Inside an oil-filled sonar head this part turns once a second and points a piezo disc, 27 mm across and 4 mm thick, radially outward. Heights count along the axis from the head's mounting face. The disc's centre is at 57 mm. The spindle is 8 mm in diameter, ends at 50 mm, and has a flat for a set screw 3.5 mm off the axis at 44 mm, opposite the disc. The disc's two wires come up its hollow middle.

The dome has a 44 mm bore and a floor at 74 mm. Below, a Hall switch reaches up to 36.6 mm at 12 mm radius, and needs a 3 x 2 mm magnet passing over it. A foam pad of 24 x 22 x 5 mm, which gives as the oil warms, must ride along. The yearly need is 100.

The part must insulate the disc's electrodes, stand oil and weigh little. PVC does that and mills easily, and 100 a year doesn't pay for a mould.

It is a 36 mm cylinder from 39 to 73 mm, so it clears the switch by 2.4 mm, the dome's floor by 1 mm and its wall by 4 mm. A flat 10 mm off the axis holds the disc in a pocket 27.2 mm wide and 4 mm deep, so its face lies flush. A second flat, 12 mm off on the other side, takes the foam pad, whose corners then sweep a 20.2 mm radius inside the 22 mm bore.

The 8 mm bore is 11 mm deep and stops on the spindle's end. A 4 mm hole goes on from there and meets another from the pocket, for the wires. An M3 thread through 8 mm of PVC takes the set screw. The magnet sits in the lower face.

The part in CadQuery (millimetres):

```python
"""Transducer carrier. Holds the piezo disc so that it looks outward, the index magnet, and on its back the cushion that gives as the oil warms."""

import math
import cadquery as cq

BEARING_BORE = 8
SPINDLE_TO = 50
INDEX_R = 12
CARRIER_D, CARRIER_FROM, CARRIER_TO, CARRIER_FLAT, CARRIER_SCREW_Z, BEAM_Z = 36, 39, 73, 10, 44, 57
PIEZO_D, PIEZO_T = 27, 4
PLUS_Z = (0, 0, 1)
MINUS_X = (-1, 0, 0)
DRILL_POINT = 140

CARRIER_BACK = 6 - CARRIER_D / 2

# Round body between its two flats
carrier = (
    cq.Workplane("XY", origin=(0, 0, CARRIER_FROM))
    .circle(CARRIER_D / 2)
    .extrude(CARRIER_TO - CARRIER_FROM)
)
between_flats = cq.Workplane("XY", origin=(CARRIER_BACK, 0, CARRIER_FROM)).box(
    CARRIER_FLAT - CARRIER_BACK, 2 * CARRIER_D, CARRIER_TO - CARRIER_FROM, centered=(False, True, False)
)
carrier = carrier.intersect(between_flats)

# Piezo seat
piezo_seat = (
    cq.Workplane("YZ", origin=(CARRIER_FLAT, 0, BEAM_Z))
    .circle((PIEZO_D + 0.2) / 2)
    .extrude(-PIEZO_T)
)

# Bearing bore and index magnet hole, from below
bearing_bore = (
    cq.Workplane("XY", origin=(0, 0, CARRIER_FROM))
    .circle(BEARING_BORE / 2)
    .extrude(SPINDLE_TO - CARRIER_FROM)
)
index_hole = cq.Workplane("XY", origin=(0, INDEX_R, CARRIER_FROM)).circle(3.1 / 2).extrude(2)

# M3 screw hole from the back
screw_hole = (
    cq.Workplane("YZ", origin=(CARRIER_BACK, 0, CARRIER_SCREW_Z))
    .circle(3 / 2)
    .extrude(CARRIER_D / 2 - 8)
)

# Hole from the piezo seat to the axis
beam_hole = (
    cq.Workplane(cq.Plane((CARRIER_FLAT - PIEZO_T, 0, BEAM_Z), PLUS_Z, MINUS_X))
    .circle(4 / 2)
    .extrude(CARRIER_FLAT - PIEZO_T)
)

# Drilled bore along the axis, with its drill point
bore_depth = BEAM_Z + 2 - CARRIER_FROM
point_depth = 2 / math.tan(math.radians(DRILL_POINT / 2))
axial_bore = (
    cq.Workplane(cq.Plane((0, 0, CARRIER_FROM), MINUS_X, (0, 1, 0)))
    .polyline([(0, 0), (2, 0), (2, bore_depth), (0, bore_depth + point_depth)])
    .close()
    .revolve(360, (0, 0), (0, 1))
)

result = (
    carrier.cut(piezo_seat)
    .cut(bearing_bore)
    .cut(index_hole)
    .cut(screw_hole)
    .cut(beam_hole)
    .cut(axial_bore)
)
```
